Between a drone's wing and the round boom beneath it there is an ugly gap. Fair it in. The aircraft has two booms, and one design should serve both: 100 a year.

The datum is the boom's axis, with y aft from the front clamp bolt. The boom is 50 mm in diameter. The wing's underside lies 29 above the axis at y 0, 27 at y 40, 31 at y 132 and 39 at y 258.

A metal keel, 10 wide, comes down from the wing between y -12 and y 268 and stands on two washers of 16 mm, at y 0 and y 258. It carries all the load; the fairing feels only air. A bundle of leads enters the boom at y 132 through a 22 mm hole that leans 35° inboard from upright. Rain, sun and vibration.

As the keel takes the load, this piece only has to fit two curved neighbours and let things through. Its sides curve both ways and every height differs, so I print it in PA12 powder, which needs no mould, and paint it.

It is 298 long and up to 76 wide at the top. It narrows towards both ends, so the air closes behind it. Below, it straddles the tube in a bore of 50.2; its top stays 0.5 under the wing, so it never carries the clamping force.

A slot 13 wide gives the keel 1.5 on each side, and rounds of 16.6 clear the washers. In the middle a pocket of 30 x 170 gives the leads room to bend.

The leads' hole, 22.3 wide, is cut on both sides. That makes the piece symmetrical, so it fits either boom, at the cost of one unused opening.

If the flanks were as hollow at the holes as they are elsewhere, both holes would break out through them, by up to 2.3. Each would leave a window about 14 long and 13 high, where rain gets in to the leads and the boom. So both flanks are filled out sideways by 5 around y 132, halfway up; that leaves a wall of about 1.7 outside the holes, and the top stays 76 wide.

The model, in CadQuery:

```python
"""Saddle. Fairs the boom into the wing; the wing's keel and the leads pass through it.

The piece is drawn about the boom's axis, z up, but y runs aft from the aircraft's nose: the front clamp bolt, the brief's y 0, is at y 1118 here."""

import math
import cadquery as cq

FLAP, HEEL, TRAILING_EDGE = 55, 8, 0.8  # chord behind the hinge line; half thickness there and at the edge
CAMBER = 0.025  # section
SKIN_END = 6
WING_Z = 527
STUB_X = 230
BOOM_X, BOOM_Z, BOOM_RIB_T = 790, 478, 10


class Panel:
    """A straight-tapered lifting surface. Each pair holds at its two ends."""

    def __init__(self, x, nose, hinge, thick, camber=0, heel=(HEEL, HEEL)):
        self.x, self.nose, self.hinge = x, nose, hinge
        self.thick, self.camber, self.heel = thick, camber, heel


INNER = Panel((STUB_X, BOOM_X - BOOM_RIB_T / 2 - 0.1), (990, 1077), (1403, 1403), (0.15, 0.15), CAMBER)
BOOM_LEAD = (1250, 768, 22, 35)  # y, x of the hole in the skin, d, lean of the hole in the boom
BOOM_D = 50
BOOM_BOLTS = (1118, 1376)
SADDLE_WASHER = (16, 2)
SADDLE_Y = (1096, 1394)


def between(pair, share):
    return pair[0] + (pair[1] - pair[0]) * share


def stations(start, end, step):
    count = max(round(abs(end - start) / step), 3)
    return [between((start, end), k / count) for k in range(count + 1)]


def aerofoil(chord, thick, camber, heel, side, stop):
    """(y, z) along the upper (side 1) or lower surface, from the leading edge to stop ahead of the trailing edge. z = 0 runs from the nose to the hinge line."""
    box, count = chord - FLAP, 14

    def naca(y):
        s = y / chord
        return 5 * thick * chord * (0.2969 * s ** 0.5 - 0.126 * s - 0.3516 * s ** 2 + 0.2843 * s ** 3 - 0.1015 * s ** 4)

    def point(t):
        y = (chord - stop) * t * t
        if y > box:
            return y, -4 * camber * (y - box) + side * between((heel, TRAILING_EDGE), (y - box) / FLAP)
        half = naca(y) + (heel - naca(box)) * (y / box) ** 3
        return y + 0.06 * half * (1 - t) ** 2, 4 * camber * y * (1 - y / box) + side * half  # with draft at the nose

    return [(0, 0)] + [point(k / count) for k in range(1, count + 1)]


def share(panel, x):
    return (x - panel.x[0]) / (panel.x[1] - panel.x[0])


def surface(panel, x, side, stop=FLAP + SKIN_END):
    """Points along one surface of a panel at x."""
    ends = [[cq.Vector(panel.x[k], panel.nose[k] + y, z) for y, z in
             aerofoil(panel.hinge[k] + FLAP - panel.nose[k], panel.thick[k], panel.camber, panel.heel[k], side, stop)] for k in (0, 1)]
    return [between(pair, share(panel, x)) for pair in zip(*ends)]


def surface_z(panel, x, y, side):
    points = surface(panel, x, side)
    edge = cq.Edge.makeSpline(points, parameters=[float(k) for k in range(len(points))])
    low, high = 0.0, 1.0
    for _ in range(20):
        u = (low + high) / 2
        low, high = (u, high) if edge.positionAt(u).y < y else (low, u)
    return edge.positionAt(u).z


BOOM_LEAD_WAY = (math.sin(math.radians(BOOM_LEAD[3])), math.cos(math.radians(BOOM_LEAD[3])))


def saddle_section(y):
    fullness = math.sin(math.pi * between((0.06, 0.94), (y - SADDLE_Y[0]) / (SADDLE_Y[1] - SADDLE_Y[0]))) ** 0.6
    foot, top = 23.5 * fullness, 38 * fullness
    low, high = math.sqrt((BOOM_D / 2) ** 2 - (foot - 1.5) ** 2) - 1.5, WING_Z - BOOM_Z + surface_z(INNER, BOOM_X - 40, y, -1) - 0.5
    swell = 10 * math.exp(-((y - BOOM_LEAD[0]) / 50) ** 2)  # the flank moves out by half of this, which keeps a wall outside the leads' holes
    side = [(foot, low), (foot - 1 + swell, between((low, high - 1.2), 0.8)), (top, high - 1.2)]
    return (
        cq.Workplane("XZ", origin=(0, y, 0))
        .bezier(side)
        .lineTo(top, high)
        .lineTo(-top, high)
        .lineTo(-top, high - 1.2)
        .bezier([(-x, z) for x, z in side[::-1]])
        .close()
        .val()
    )


def rounded_slot(width, length, radius, y):
    return (
        cq.Workplane("XY", origin=(0, y, 0))
        .rect(width, length)
        .extrude(60)
        .edges("|Z")
        .fillet(radius)
    )


start, end = SADDLE_Y
part = cq.Workplane(obj=cq.Solid.makeLoft([saddle_section(y) for y in stations(start, end, 20)]))
boom = cq.Workplane("XZ", origin=(0, end + 1, 0)).circle(BOOM_D / 2 + 0.1).extrude(end - start + 2)
washers = cq.Workplane("XY").pushPoints([(0, y) for y in BOOM_BOLTS]).circle(SADDLE_WASHER[0] / 2 + 0.3).extrude(60)
part = (
    part.cut(boom)
    .cut(rounded_slot(BOOM_RIB_T + 3, BOOM_BOLTS[1] - BOOM_BOLTS[0] + 32, 1, (BOOM_BOLTS[0] + BOOM_BOLTS[1] - 3) / 2))
    .cut(washers)
    .cut(rounded_slot(30, 170, 14, BOOM_LEAD[0]))
)
for side in (1, -1):
    way = cq.Vector(side * BOOM_LEAD_WAY[0], 0, BOOM_LEAD_WAY[1])
    plane = cq.Plane(origin=way * 15 + cq.Vector(0, BOOM_LEAD[0], 0), xDir=(0, 1, 0), normal=way)
    part = part.cut(cq.Workplane(plane).circle((BOOM_LEAD[2] + 0.3) / 2).extrude(35))

result = part
```
